Two of these let the beam into and out of a liquid cell, so we need 10,000 a year. Work from the cell's vertical centre line and its underside.

The inner face lies 5 mm from the centre and the outer face 6.25 mm. The outline must finish flush with a body 12.5 mm wide and 45 mm high. Black quartz glass parts meet the inner face: a floor block up to 2.5 mm, and walls from 2 mm out to each side edge. From 38.7 mm up, the walls' inner edges slope away, to 5.65 mm out at the rim.

A lid rests on the top edge, and its plug passes the inner face with 0.1 mm to spare. Pipette tips also come in here.

The empty cell must pass 75% of the light aimed between the walls, from 200 to 2,500 nm. It will see solvents, dilute acids other than hydrofluoric, lens tissue, 121 °C and a 70 N pinch on the outer face.

Light at 200 nm decides the material: clear synthetic quartz glass of UV grade. Four surfaces at about 4.7% reflection each leave 82%. It also fuses to the black quartz parts, with no glue in the liquid.

The neighbours fix a plate 12.5 × 45 × 1.25 mm. It is cut from clear plate, then lapped and polished on both faces, to 0.005 mm in thickness.

The inner top edge gets a slope 0.5 mm deep and 0.29 mm wide, to lead in the plug and pipette tips. I end it 5.36 mm from the centre, where the walls' edges stand at that depth, so that it never cuts into a seam. Bevels of 0.3 mm protect the outer edges. The rim keeps a land of 0.66 mm for the lid.

A 70 N pinch is safe beside the 4 mm channel. Across the 11.3 mm mouth it is not: 66 N·mm over 1.64 mm³ is 40 MPa. The cell must be held lower down.

CAD program (build123d, mm):

```python
"""Window. Clear plate, lying on its inner face with its foot on y = 0."""

from math import radians, tan
from build123d import *

SIDE = 12.5
HEIGHT = 45
PATH = 10
LIP = 0.6
RAMP_ANGLE = 30  # from upright
BEVEL = 0.3
RIM_BEVEL = 0.15  # takes the sharp edge off the plate's two top corners
LEAD_IN = 0.5  # depth of the bevel inside the windows' tops, which slopes like the ramps
WINDOW = (SIDE - PATH) / 2
MOUTH = SIDE - 2 * LIP
SLOPE = tan(radians(RAMP_ANGLE))
LEAD_IN_LENGTH = MOUTH - 2 * LEAD_IN * SLOPE

with BuildPart() as window:
    with BuildSketch():
        Rectangle(SIDE, HEIGHT, align=(Align.CENTER, Align.MIN))
    extrude(amount=WINDOW)
    outer_edges = window.edges().group_by(Axis.Z)[-1]
    foot_edges = window.edges().filter_by(Axis.Z).group_by(Axis.Y)[0]
    chamfer(outer_edges + foot_edges, BEVEL)
    chamfer(window.edges().filter_by(Axis.Z).group_by(Axis.Y)[-1], RIM_BEVEL)
    # The lead-in ends at the ramps, and leaves the seams whole
    with BuildSketch(Plane.YZ):
        Polygon((HEIGHT - LEAD_IN, 0), (HEIGHT, 0), (HEIGHT, LEAD_IN * SLOPE), align=None)
    extrude(amount=LEAD_IN_LENGTH / 2, both=True, mode=Mode.SUBTRACT)

result = window.part
```
